- Stands between a truck's side frame and the foot of a post, and carries the post 40 mm above the frame.
- Datum: the frame's outer face (x = 0, inward positive), its front end (y = 0) and its top (z = 0).
- The frame's top offers a seat 42 wide for most of its 437 length.
- The post's foot is 8 thick and covers x = 0 to 75, y = 95 to 437.
- Two M10 bolts come down through the foot into threads in the frame, at x = 22, y = 113 and 352. Each clamps with about 25 kN.
- Two posts together carry less than 100 kg.
- The outside is in plain view. 240 a year.

The post weighs little; the bolts' clamping force is the real load. If the piece between foot and frame gives way, the bolts go slack and the post leans. That speaks for solid metal rather than a folded box, which would need sleeves at the bolts.

I take flat bar in S235, 40 high to fill the gap and 35 wide. Its outside is flush with the frame, and its inner side leaves 7.5 mm of metal beside each bolt hole. It runs the frame's full 437 mm, so the side shows one unbroken line.

The bar is sawn and drilled with two plain holes of 11. They let the bolts find the frame's threads after welding has moved them a little.

CAD program (FreeCAD, mm):

```python
"""Deck cap. The frame's outer face is at x = 400, and inward is -x; its front end is at y = 145, its top at z = 0."""

import FreeCAD as App
import Part
from FreeCAD import Vector

UP = Vector(0, 0, 1)
CLEAR = {3: 3.4, 4: 4.5, 5: 5.5, 6: 6.6, 8: 9, 10: 11, 12: 13.5, 16: 17.5}
HALF = 400
SIDE_Y = (145, 582)
CAP_W = 35
CAP_H = 40
PORTAL_BOLTS = [(378, 258), (378, 497)]


part = Part.makeBox(CAP_W, SIDE_Y[1] - SIDE_Y[0], CAP_H, Vector(HALF - CAP_W, SIDE_Y[0], 0))
for x, y in PORTAL_BOLTS:
    part = part.cut(Part.makeCylinder(CLEAR[10] / 2, CAP_H, Vector(x, y, 0), UP))

result = part
Part.show(result)
```
